This shaft takes a small motor's turn and rolls a robot's forearm through a ring gear. Distances run along the shaft from the ring's axis.

- Ring: 48 teeth between radii 56 and 68; shafts square, 27 mm apart; tooth tips 8.3 mm from this shaft's axis. Teeth 3 mm deep with 0.3 clearance, 7 mm pitch along the shaft, 22.5° flanks, left-hand. Reduction 12:1.
- Motor pinion: 19 teeth, module 1, centre 60 mm away, teeth from 105 to 116.
- Bearings: two tapered rollers 25 × 47 × 15, at 121 and 140, with a spacer between; held by an M25 × 1.5 nut, 7 high.
- Housing: Ø28 way from 60 to 102, then Ø108 to 120. The shaft goes in from the bearing end.
- Peak 15 N·m at the motor's side, 2.4 kN thrust, 860 rpm, in oil.
- 1,500 a year.

A 12:1 step onto 48 teeth takes four thread starts, so the lead is 28 mm. Tip clearance and tooth depth make the thread Ø22, which passes the Ø28 way. It is cylindrical, so a lathe can cut it. The ring's band meets it between √(56² − 27²) = 49 and √(68² − 27²) = 62 mm; the thread runs from 43 to 69 and covers that with room at both ends.

The spur wheel needs 2 × 60 − 19 = 101 teeth, Ø103 over the tips and 9 mm wide. I turn it in one piece with the shaft. That wastes much of a Ø105 bar, but there is no key or joint to work loose as the load reverses.

Behind the thread a Ø15.8 neck lets the tool run out, with 2.5 mm fillets against fatigue. A Ø31 shoulder takes the thrust into the bearings one way, and the nut the other. The 16MnCr5 is case-hardened, ground on the bearing seat, and lapped with its ring.

The part in CadQuery (millimetres):

```python
"""J4 hypoid pinion."""

import math
import cadquery as cq

J4_MODULE, J4_WHEEL = 1, 101
BACKLASH = 0.04
J4_STARTS, J4_HAND, J4_TIP, J4_THREAD = 4, -1, 11, (43, 69)
TOOTH_PITCH = 7
TOOTH_DEEP = 3
TOOTH_LAND = 2.1
TOOTH_FLANK = 22.5
NECK_LONG = 11
NECK_FILLET = 2.5
TAPER_BEARING = (25, 47, 15)
TAPER_AT = (121, 140)


def tan(degrees):
    return math.tan(math.radians(degrees))


def polar(r, degrees):
    return r * math.cos(math.radians(degrees)), r * math.sin(math.radians(degrees))


def half_tooth(module, teeth, r, play=BACKLASH):
    """Half the angle that a 20 degree involute tooth takes up at radius r."""
    pitch = module * teeth / 2
    involute = lambda a: math.tan(a) - a
    return math.degrees((math.pi * module / 2 - play) / (2 * pitch) + involute(math.radians(20)) - involute(math.acos(min(pitch * math.cos(math.radians(20)) / r, 1))))


def tip_r(module, teeth):
    return module * (teeth + 2) / 2


def spur_gaps(module, teeth, z0, z1):
    """What the hob takes away; a tooth stands on +x."""
    root, top = module * (teeth - 2.5) / 2, tip_r(module, teeth) + module / 4
    flank = [polar(r, half_tooth(module, teeth, r) - 180 / teeth) for r in (root, (2 * root + top) / 3, top)]
    mirrored = [(x, -y) for x, y in flank]
    gap = (
        cq.Workplane("XY")
        .moveTo(*flank[0])
        .threePointArc(flank[1], flank[2])
        .lineTo(*mirrored[2])
        .threePointArc(mirrored[1], mirrored[0])
        .close()
        .extrude(z1 - z0)
        .val()
    )
    return (
        cq.Workplane("XY", origin=(0, 0, z0))
        .polarArray(0, 180 / teeth, 360, teeth)
        .eachpoint(lambda loc: gap.moved(loc), useLocalCoordinates=True)
    )


def hypoid_grooves(starts, hand, tip, thread):
    """The thread grooves of a hypoid pinion, as far as its neck; a crest would cross +x at z = 0."""
    lead, root, top = starts * TOOTH_PITCH, tip - TOOTH_DEEP, tip + 0.4
    half = lambda r: (TOOTH_PITCH - TOOTH_LAND) / 2 - (tip - r) * tan(TOOTH_FLANK)
    z0, z1 = thread[0] - 3, thread[1] + 4
    helix = cq.Wire.makeHelix(lead, z1 - z0, tip, lefthand=hand < 0)
    groove = (
        cq.Workplane("XZ")
        .polyline([(root, -half(root)), (top, -half(top)), (top, half(top)), (root, half(root))])
        .close()
        .sweep(helix, isFrenet=True)
        .val()
    )
    return cq.Workplane("XY").newObject([
        groove.moved(cq.Location((0, 0, z0), (0, 0, 1), hand * 360 * (z0 - (k + 0.5) * TOOTH_PITCH) / lead))
        for k in range(starts)
    ])


J4_WHEEL_TEETH = (106, 115)
WHEEL_FILLET = 3


def hypoid_head(tip, thread):
    """The threaded end of a hypoid pinion and the neck that its tool runs out in."""
    start, end = thread
    neck, far = tip - TOOTH_DEEP - 0.1, end + NECK_LONG
    return (
        cq.Workplane("XZ")
        .moveTo(0, start)
        .lineTo(tip - 1, start)
        .lineTo(tip, start + 1)
        .lineTo(tip, end)
        .lineTo(neck + NECK_FILLET, end)
        .tangentArcPoint((neck, end + NECK_FILLET), relative=False)
        .lineTo(neck, far - NECK_FILLET)
        .tangentArcPoint((neck + NECK_FILLET, far), relative=False)
        .lineTo(tip, far)
    )


J4_PINION_SEAT, J4_NUT_THREAD = TAPER_BEARING[0] - 0.01, (154, 163)  # the nut draws both cones tight on a spacer, which is ground to give the preload
J4_WHEEL_TIP = tip_r(J4_MODULE, J4_WHEEL)

blank = (
    hypoid_head(J4_TIP, J4_THREAD)
    .lineTo(J4_TIP, J4_WHEEL_TEETH[0] - WHEEL_FILLET)
    .tangentArcPoint((J4_TIP + WHEEL_FILLET, J4_WHEEL_TEETH[0]), relative=False)
    .lineTo(J4_WHEEL_TIP, J4_WHEEL_TEETH[0])
    .lineTo(J4_WHEEL_TIP, J4_WHEEL_TEETH[1])
    .lineTo(15.5, J4_WHEEL_TEETH[1])
    .lineTo(15.5, TAPER_AT[0])
    .lineTo(J4_PINION_SEAT / 2, TAPER_AT[0])
    .lineTo(J4_PINION_SEAT / 2, J4_NUT_THREAD[0] - 3)
    .lineTo(11.3, J4_NUT_THREAD[0] - 3)
    .lineTo(11.3, J4_NUT_THREAD[0])
    .lineTo(12.5, J4_NUT_THREAD[0])
    .lineTo(12.5, J4_NUT_THREAD[1] - 1)
    .lineTo(11.5, J4_NUT_THREAD[1])
    .lineTo(0, J4_NUT_THREAD[1])
    .close()
    .revolve(360, (0, 0, 0), (0, 1, 0))
)

result = (
    blank
    .cut(hypoid_grooves(J4_STARTS, J4_HAND, J4_TIP, J4_THREAD))
    .cut(spur_gaps(J4_MODULE, J4_WHEEL, *J4_WHEEL_TEETH))
)
```
